The upper arm of a desktop robot links shoulder to elbow and houses the elbow's drive. Heights in mm run along it from the shoulder axis. The shoulder's root, 90 square with chamfered front edges, ends at 97; its spigot continues to 136 and takes two M4 screws a side at 129. A circuit board on the spigot is plugged in from the back. The elbow's 8 mm axle lies at 310; the forearm's ears on it are 54.6 wide, with a toothed wheel of 43 radius between them, which the pinion drives. A countershaft with a pinion of 10.5 radius lies 17.4 forward of that axle and 47.9 below it, in two 8 × 16 × 5 bearings with 46 between them. Two gears, 42 between centres, join it to a worm gearbox, 58 × 40 × 33, with a 13 mm bush, four M4 threads on 48 × 30 and a warm motor below. A home switch, 5 × 17, stands upright 21.7 from the middle, on the side away from those gears, its top 41.5 below the axle and 2 from a magnet in the forearm's ear. Four leads pass from the board to the forearm. Bending at the root is 9.3 N m, and the elbow's torque 6.8 N m, 10 at its peak. One is built a year.

Stiffness and room for the drive set the shape, not strength. A 90 mm box with 4 mm walls has a section modulus of about 38 000 mm³, so 9.3 N m gives 0.25 MPa, and still less than 1 MPa beside the openings. I print it in PETG because a warm motor is screwed inside, standing on its open end.

Above 236 mm it widens to 110 mm and becomes a fork with a 56 mm gap for the forearm. The gap's floor lies 60 mm below the axle, 1.6 mm clear of the pinion. Four long screws lock the axle in the fork. Left open in front of the pinion and behind it, the gap would let a finger reach its mesh with the forearm's wheel, which at the drive's peak bites with about 240 N. So a 2.5 mm wall crosses the gap's front, from the floor up to 284 mm, and a rib 15 mm high crosses the floor, from 12 to 14.5 mm behind the axle's middle. The wall stands 3.5 mm in from the front face; flush with it, it would leave 10 mm to the forearm's ears, enough for a slim finger. Wall and rib come within 4 mm of the wheel and 8 mm of the ears, and the teeth meet more than 20 mm away, which is what ISO 13857 asks behind an 8 mm slot. With the elbow fully bent, the ears still clear the wall by 2.5 mm. A 5 mm hole in the wall lets the key in to the pinion's set screw; the pinion and its bearings go in from above.

The gearbox hangs on a 4 mm web. Its bush is pushed up a slot until it meets the round end, which sets the distance between the gears. They run in a recess in one side that takes a cover. An opening in the back reaches the board's plugs, and slots above it let out the motor's heat.

The part in CadQuery (millimetres):

```python
"""Upper arm."""

from math import atan2, cos, degrees, radians, sin, sqrt
import cadquery as cq

UPPER_ARM = 310  # shoulder axis to elbow axle
BEND = 54
FIT = 0.2  # between prints that push together
LEAD_IN = 0.5
CLEAR = {2: 2.4, 3: 3.4, 4: 4.5, 5: 5.5, 6: 6.6}
CAP_HEAD = {3: (5.5, 2.5), 4: (7, 3), 5: (8.5, 4), 6: (10, 5)}  # ISO 4762: diameter, key
SUNK_HEAD = {3: (6.72, 1.86, 2), 4: (8.96, 2.48, 2.5)}  # ISO 10642: diameter, depth, key
WASHER = {2.5: (2.7, 6, 0.5), 4: (4.3, 9, 0.8), 6: (6.4, 12, 1.6)}  # ISO 7089
B688 = (8, 16, 5)
B608 = (8, 22, 7)
REED_D = 5
REED_L = 17
ROD_FLAT = 3.3
ELBOW_HOLES, ELBOW_BUSH, ELBOW_FLAT = [(x, y) for x in (13, -35) for y in (15, -15)], 13, 3  # M4 in the gearbox's face
PINION_TEETH = 12
ARM_HALF, ARM_CHAMFER, ARM_FACE, ARM_WALL = 45, (17, 13), (-32, 44), 4
ROOT_END = 97
ARM_SCREW_Z, ARM_SCREW_Y = 129, (-11, 21)
HATCH_Z, HATCH_SIZE, HATCH_OPENING, HATCH_SCREWS, HATCH_T = 167, (72, 56), (52, 48), (62, 42), 2  # in the arm's back, over the sockets
FLARE_Z, FORK_X, FORK_GAP, FORK_FLOOR = (236, 258), 55, 28, 250
FORK_LOCK_ANGLE, FORK_LOCK_X = 133, (37.5, 47.5)
ELBOW_MODULE = 1.5
ELBOW_TEETH = 56
PINION_ANGLE = 250
ELBOW_CENTRES = ELBOW_MODULE * (ELBOW_TEETH + PINION_TEETH) / 2
COUNTER_Y, COUNTER_Z = ELBOW_CENTRES * cos(radians(PINION_ANGLE)), UPPER_ARM + ELBOW_CENTRES * sin(radians(PINION_ANGLE))
COUNTER_BEARING_X = (FORK_GAP, -18)
ELBOW_PINION_W, ELBOW_PINION_HUB = 22, (17, 10)  # the hub's diameter and length
ELBOW_MOTOR_X, ELBOW_MOTOR_Y, WEB_T, WEB_Z = -22.5, -7, 4, 179
TRANSFER_TEETH, TRANSFER_X, TRANSFER_HUB = 28, (-41.5, -33.5), (20, 8)  # two like gears join the gearbox to the countershaft
ELBOW_MOTOR_Z = COUNTER_Z - sqrt((ELBOW_MODULE * TRANSFER_TEETH) ** 2 - (COUNTER_Y - ELBOW_MOTOR_Y) ** 2)
GEAR_ROOM_X, GEAR_COVER_X, GEAR_COVER_Y, GEAR_COVER_Z = -30, -42.8, 22, (168, 290)
VENT_W, VENT_PITCH = 2.5, 7
ELBOW_REED, FORK_WAY = (21.7, 0), (13, 26)
FORK_GUARDS = ((-41.5, -39), 284), ((12, 14.5), 265)  # a wall before the pinion and a rib behind it: y from and to, and top
EAR_R = 39.5
EAR_X = (16, 27.3)
SIDES = (1, -1)  # near, far


def polar(r, angle):
    return r * cos(radians(angle)), r * sin(radians(angle))


def pos(x, y, z):
    return cq.Location(cq.Vector(x, y, z))


def seat(at, out, x):
    """A place whose z points out of the work."""
    return cq.Plane(cq.Vector(*at), cq.Vector(*x), cq.Vector(*out)).location


def across(x, y=0, z=0, side=1, turn=0):
    """A place whose z lies across the arm, toward that side, and whose x is turned from Y toward Z."""
    return seat((x, y, z), (side, 0, 0), (0, *polar(1, turn)))


def rod(places, d, z0, z1):
    cylinder = cq.Solid.makeCylinder(d / 2, abs(z1 - z0), cq.Vector(0, 0, min(z0, z1)))
    return cq.Workplane().newObject([cylinder.moved(p) for p in places])


def cone(places, d, mouth, depth):
    """Cones that widen from d to the mouth at each place."""
    solid = cq.Solid.makeCone(d / 2, mouth / 2, depth, cq.Vector(0, 0, -depth))
    return cq.Workplane().newObject([solid.moved(p) for p in places])


def bore(body, places, d, depth, lead=LEAD_IN):
    """A seat with a lead-in, sunk from each place."""
    return body.cut(rod(places, d, 0, -depth)).cut(cone(places, d, d + 2 * lead, lead))


def block(x, y, z):
    return (
        cq.Workplane()
        .box(abs(x[1] - x[0]), abs(y[1] - y[0]), abs(z[1] - z[0]))
        .translate((sum(x) / 2, sum(y) / 2, sum(z) / 2))
    )


def both(half):
    return -half, half


def mirrored(side):
    """The corners of an outline, from those of its +x side."""
    return side + [(-x, y) for x, y in side[::-1]]


def pinion_turn(wheel_turn, line, teeth, own=PINION_TEETH):
    """How a pinion stands, within one of its own teeth, to mesh with a wheel that has a tooth at wheel_turn; line runs from wheel to pinion."""
    return (line + 180 - (wheel_turn - line) * teeth / own + 180 / own) % (360 / own)


def set_screw(place, flat, length):
    """The top of a set screw whose tip bears on a flat toward the place's +x."""
    return place * seat((flat + length, 0, 0), (1, 0, 0), (0, 1, 0))


COUNTER_TURN = pinion_turn(BEND, PINION_ANGLE, ELBOW_TEETH) + 180
TRANSFER_TURN = pinion_turn(COUNTER_TURN, degrees(atan2(ELBOW_MOTOR_Z - COUNTER_Z, ELBOW_MOTOR_Y - COUNTER_Y)), TRANSFER_TEETH, TRANSFER_TEETH)
TRANSFER_W = TRANSFER_X[1] - TRANSFER_X[0]
AT_ELBOW_MOTOR = across(ELBOW_MOTOR_X, ELBOW_MOTOR_Y, ELBOW_MOTOR_Z, -1, 90)
AT_TRANSFER_HUB = across(TRANSFER_X[0] + TRANSFER_W + TRANSFER_HUB[1] / 2, ELBOW_MOTOR_Y, ELBOW_MOTOR_Z, 1, TRANSFER_TURN)
AT_ELBOW_REED = pos(*ELBOW_REED, UPPER_ARM - EAR_R - 2)
ARM_FIX = [across(s * ARM_HALF, y, ARM_SCREW_Z, s) for s in SIDES for y in ARM_SCREW_Y]
HATCH = [
    seat((a * HATCH_SCREWS[0] / 2, ARM_HALF - HATCH_T, HATCH_Z + b * HATCH_SCREWS[1] / 2), (0, 1, 0), (1, 0, 0))
    for a in SIDES
    for b in SIDES
]
TRANSFER_FIX = set_screw(AT_TRANSFER_HUB, ELBOW_FLAT, 6)
COUNTER_FIX = set_screw(across((ELBOW_PINION_W + ELBOW_PINION_HUB[1]) / 2, COUNTER_Y, COUNTER_Z, 1, COUNTER_TURN), ROD_FLAT, 5)
GEAR_COVER = [across(GEAR_COVER_X, y, z, -1) for y, z in ((-24, 174), (16, 174), (16, 246), (15, 282))]
FORK_LOCK = [set_screw(across(s * x, 0, UPPER_ARM, 1, FORK_LOCK_ANGLE), ROD_FLAT, 35) for s in SIDES for x in FORK_LOCK_X]


def arm_section():
    """Square, with its two front edges chamfered."""
    return mirrored([
        (ARM_HALF - ARM_CHAMFER[0], -ARM_HALF),
        (ARM_HALF, ARM_FACE[0]),
        (ARM_HALF, ARM_FACE[1]),
        (ARM_HALF - ARM_CHAMFER[0] / ARM_CHAMFER[1], ARM_HALF),
    ])


def upper_arm_skin():
    """A chamfered box that flares into a round-ended fork; the chamfer runs out over the round."""
    middle, beyond = sum(ARM_FACE) / 2, 20
    rise = beyond * ARM_CHAMFER[0] / ARM_CHAMFER[1]

    def front(half):
        return [(half - rise, ARM_FACE[0] - beyond), (half, ARM_FACE[0])]

    sections = []
    for z, half in ((ROOT_END, ARM_HALF), (FLARE_Z[0], ARM_HALF), (FLARE_Z[1], FORK_X), (UPPER_ARM, FORK_X)):
        side = front(half) + [(x, 2 * middle - y) for x, y in front(half)[::-1]]
        sections.append(cq.Wire.makePolygon([cq.Vector(x, y, z) for x, y in mirrored(side)], close=True))
    end = (
        cq.Workplane("XY", origin=(0, 0, UPPER_ARM))
        .polyline(mirrored(front(FORK_X) + [(FORK_X, middle)]))
        .close()
        .revolve(180, (0, middle, 0), (-1, middle, 0))
    )
    slot = (
        cq.Workplane("YZ", origin=(0, 0, UPPER_ARM / 2))
        .slot2D(UPPER_ARM + 2 * ARM_HALF, 2 * ARM_HALF, 90)
        .extrude(FORK_X + 1, both=True)
    )
    return cq.Workplane(obj=cq.Solid.makeLoft(sections, True)).union(end).intersect(slot)


web, room = ELBOW_MOTOR_X - WEB_T, ELBOW_MODULE * (TRANSFER_TEETH / 2 + 1) + 0.7
arm = upper_arm_skin().cut(block(both(FORK_GAP), both(2 * ARM_HALF), (FORK_FLOOR, 2 * UPPER_ARM)))
arm = arm.cut(
    cq.Workplane("XY", origin=(0, 0, ROOT_END))
    .polyline(arm_section())
    .close()
    .offset2D(-ARM_WALL, "intersection")
    .extrude(FORK_FLOOR - 6 - ROOT_END)
)

# The gearbox's web, the countershaft's seats and the gears' room behind their cover
bush_slot = (  # the gearbox is pushed up until its bush lies in the slot's round end
    cq.Workplane("YZ", origin=(web, ELBOW_MOTOR_Y, WEB_Z))
    .slot2D(2 * (ELBOW_MOTOR_Z - WEB_Z) + ELBOW_BUSH + FIT, ELBOW_BUSH + FIT, 90)
    .extrude(WEB_T)
)
arm = arm.union(block((web, ELBOW_MOTOR_X), both(ARM_HALF - 2), (WEB_Z, FORK_FLOOR - 2)).cut(bush_slot))
arm = arm.cut(rod([AT_ELBOW_MOTOR], TRANSFER_HUB[0] + 1.4, 2, WEB_T))
arm = arm.cut(rod([AT_ELBOW_MOTOR * pos(x, y, 0) for x, y in ELBOW_HOLES], CLEAR[4], 0, WEB_T + WASHER[4][2]))

bearing_r = B688[1] / 2 + 2.5
arm = arm.union(
    cq.Workplane("YZ", origin=(-FORK_GAP, COUNTER_Y, COUNTER_Z))
    .moveTo(-bearing_r, FORK_FLOOR - COUNTER_Z)
    .lineTo(-bearing_r, 0)
    .threePointArc((0, bearing_r), (bearing_r, 0))
    .lineTo(bearing_r, FORK_FLOOR - COUNTER_Z)
    .close()
    .extrude(COUNTER_BEARING_X[1] + FORK_GAP)
)
arm = arm.cut(block((-FORK_X, GEAR_COVER_X), (-ARM_HALF - 1, GEAR_COVER_Y), GEAR_COVER_Z))

room_depth, room_h = GEAR_COVER_X - GEAR_ROOM_X, FORK_FLOOR - 10 - WEB_Z
arm = arm.cut(
    cq.Workplane("YZ", origin=(GEAR_ROOM_X, 0, 0))
    .polyline([
        (COUNTER_Y + 20, COUNTER_Z),
        (COUNTER_Y - 20, COUNTER_Z),
        (ELBOW_MOTOR_Y - 20, ELBOW_MOTOR_Z),
        (ELBOW_MOTOR_Y + 20, ELBOW_MOTOR_Z),
    ])
    .close()
    .extrude(room_depth)
    .moveTo(COUNTER_Y, COUNTER_Z)
    .circle(room)
    .extrude(room_depth)
    .moveTo(ELBOW_MOTOR_Y, ELBOW_MOTOR_Z)
    .circle(room)
    .extrude(room_depth)
    .moveTo(ELBOW_MOTOR_Y, WEB_Z + 1 + room_h / 2)
    .rect(41, room_h)
    .extrude(room_depth)
)
arm = arm.union(rod(GEAR_COVER[:3], 9, 0, -9)).cut(rod(GEAR_COVER, 4, 1, -7))
arm = arm.cut(rod([TRANSFER_FIX], 5, 0, 2 * ARM_HALF))  # the key's way to the gear's set screw
# a push fit: spacers on each side of the pinion keep the bearings in
arm = bore(arm, [across(x, COUNTER_Y, COUNTER_Z, -s) for s, x in zip(SIDES, COUNTER_BEARING_X)], B688[1] + FIT / 2, B688[2])
arm = arm.cut(rod([across(0, COUNTER_Y, COUNTER_Z)], B688[0] + 4, GEAR_ROOM_X, FORK_GAP + B688[2] + 1))
for y, top in FORK_GUARDS:  # these keep fingers out of the pinion's mesh with the forearm's wheel
    arm = arm.union(block(both(FORK_GAP), y, (FORK_FLOOR, top)))
arm = arm.cut(rod([COUNTER_FIX], 5, 0, ARM_HALF))  # the key's way to the pinion's set screw

# The elbow's axle and its locking screws
axle = across(0, 0, UPPER_ARM)
for s in SIDES:
    arm = arm.union(rod([axle], B608[0] + 4, s * FORK_GAP, s * (EAR_X[1] + 0.1)))
arm = bore(arm, [across(s * FORK_X, 0, UPPER_ARM, s) for s in SIDES], B608[0] + FIT, FORK_X)
lock_faces = [p * pos(0, 0, -17) for p in FORK_LOCK]
arm = arm.cut(rod(lock_faces, CAP_HEAD[4][0] + 0.8, 0, 40))
arm = arm.cut(rod(lock_faces, 5, 0, -8))
arm = arm.cut(rod(FORK_LOCK, CLEAR[4], 0, -36))
for s in SIDES:  # the outer screws' heads lie in notches
    notch = block((33, ARM_HALF), both(3.7), (s * FORK_LOCK_X[1], s * FORK_X))
    arm = arm.cut(cq.Workplane(obj=notch.val().moved(across(0, 0, UPPER_ARM, 1, FORK_LOCK_ANGLE))))

# Hatch, home switch, cable ways and the motor's air outlet
arm = arm.union(rod(HATCH, 9, 0, -9))
hatch_half = HATCH_SIZE[1] / 2 + FIT
arm = arm.cut(block(both(HATCH_SIZE[0] / 2 + FIT), (ARM_HALF - HATCH_T, ARM_HALF), (HATCH_Z - hatch_half, HATCH_Z + hatch_half)))
arm = arm.cut(
    block(
        both(HATCH_OPENING[0] / 2),
        (ARM_HALF - ARM_WALL, ARM_HALF),
        (HATCH_Z - HATCH_OPENING[1] / 2, HATCH_Z + HATCH_OPENING[1] / 2),
    )
    .edges("|Y")
    .fillet(6)
)
arm = arm.cut(rod(HATCH, 4, 1, -7))
arm = arm.cut(
    cq.Workplane("XZ", origin=(8, ARM_HALF + 1, ELBOW_MOTOR_Z))
    .rarray(VENT_PITCH, 1, 5, 1)
    .slot2D(30, VENT_W, 90)
    .extrude(ARM_WALL + 2)
)
arm = arm.union(rod([AT_ELBOW_REED], REED_D + 4, 0, -REED_L - 3))
arm = arm.cut(rod([AT_ELBOW_REED], REED_D, 0, -REED_L))
arm = arm.cut(rod([AT_ELBOW_REED], 3.5, 0, -30))
arm = arm.cut(
    cq.Workplane("XY", origin=(0, 0, FORK_FLOOR))
    .pushPoints([(s * FORK_WAY[0], FORK_WAY[1]) for s in SIDES])
    .rect(7.5, 22)
    .extrude(-8)
    .edges("|Z")
    .fillet(3)
)
head = SUNK_HEAD[4][0]
arm = arm.cut(rod(ARM_FIX, CLEAR[4], 0, -ARM_WALL - FIT)).cut(cone(ARM_FIX, 4, head, (head - 4) / 2))

result = arm
```
